Above each drive wheel of a driverless carrier runs the main cable harness, and this part keeps the tyre away from it and carries the harness's duct. Heights count from the chassis plate it stands on. The wheel is 200 mm in diameter and 66 mm wide over its rims; its top is at 164 mm and rises another 15 mm when the suspension moves and squeezes its rubber buffer. The plate's opening for the wheel reaches 104 mm ahead of and behind the axle. The duct, 90 mm wide and 210 mm long, lies on top with its underside at 192 mm. With the outer shell off, a fitter must be able to draw the wheel 25 mm outward and lower it through the opening, with this part still in place. 300 a year, for dusty indoor use.

A bridge over the wheel does both jobs, so I bend a top hat from 2 mm DC01 sheet, 66 mm wide like the wheel. Its sides stay open, and the wheel can be drawn outward beneath it without touching a cover screw.

The legs stand 238 mm apart inside, which leaves the tyre 19 mm at front and back and puts the feet on solid plate beyond the opening. The roof's underside is at 190 mm: 26 mm above the tyre at rest and 11 mm with the suspension's buffer fully squeezed.

Each foot has two 5.5 mm holes, 40 mm apart, for M5 screws from above. The duct is spot-welded to the flat roof, and the two are zinc plated together, so the spot welds go on bare steel.

The part in FreeCAD (millimetres):

```python
"""Wheel cover."""

import FreeCAD as App
import Part
from FreeCAD import Vector

SHEET = 2
CLEARANCE = {3: 3.4, 4: 4.5, 5: 5.5, 6: 6.6, 8: 9, 10: 11}
WHEEL_COVER_W = 66
WHEEL_COVER_Y = 120
WHEEL_COVER_H = 191
WHEEL_COVER_FOOT = 12
WHEEL_COVER_PITCH = 40


def corners_of(dx, dy):
    return [(sx * dx / 2, sy * dy / 2) for sx, sy in ((1, 1), (-1, 1), (-1, -1), (1, -1))]


WHEEL_COVER_HOLES = corners_of(WHEEL_COVER_PITCH, 2 * (WHEEL_COVER_Y + WHEEL_COVER_FOOT))


def rounded(corners):
    """A closed face with square corners, each given as (point, radius); radius 0 stays sharp."""
    edges = []
    last = corners[-1][0]
    for i, (p, r) in enumerate(corners):
        if r == 0:
            edges.append(Part.makeLine(last, p))
            last = p
            continue
        a = (corners[i - 1][0] - p).normalize()
        b = (corners[(i + 1) % len(corners)][0] - p).normalize()
        middle = p + (a + b) * r - (a + b).normalize() * r
        start, end = p + a * r, p + b * r
        edges.append(Part.makeLine(last, start))
        edges.append(Part.Arc(start, middle, end).toShape())
        last = end
    return Part.Face(Part.Wire(edges))


def hat(half_span, height, foot, x, t=SHEET):
    """A top-hat section standing on z = 0; half_span and height go to the middle of the sheet.

    The inside radius of the bends is one thickness.
    """
    under = [(half_span + foot, 0, 0), (half_span - t / 2, 0, 2 * t), (half_span - t / 2, height - t / 2, t)]
    over = [(half_span + foot, t, 0), (half_span + t / 2, t, t), (half_span + t / 2, height + t / 2, 2 * t)]
    outline = under + [(-y, z, r) for y, z, r in under[::-1]]
    outline += [(-y, z, r) for y, z, r in over] + over[::-1]
    return rounded([(Vector(x, y, z), r) for y, z, r in outline])


section = hat(WHEEL_COVER_Y, WHEEL_COVER_H, WHEEL_COVER_FOOT + 9, -WHEEL_COVER_W / 2)
cover = section.extrude(Vector(WHEEL_COVER_W, 0, 0))
cover = cover.cut([Part.makeCylinder(CLEARANCE[5] / 2, SHEET + 2, Vector(x, y, -1)) for x, y in WHEEL_COVER_HOLES])

result = cover
Part.show(result)
```
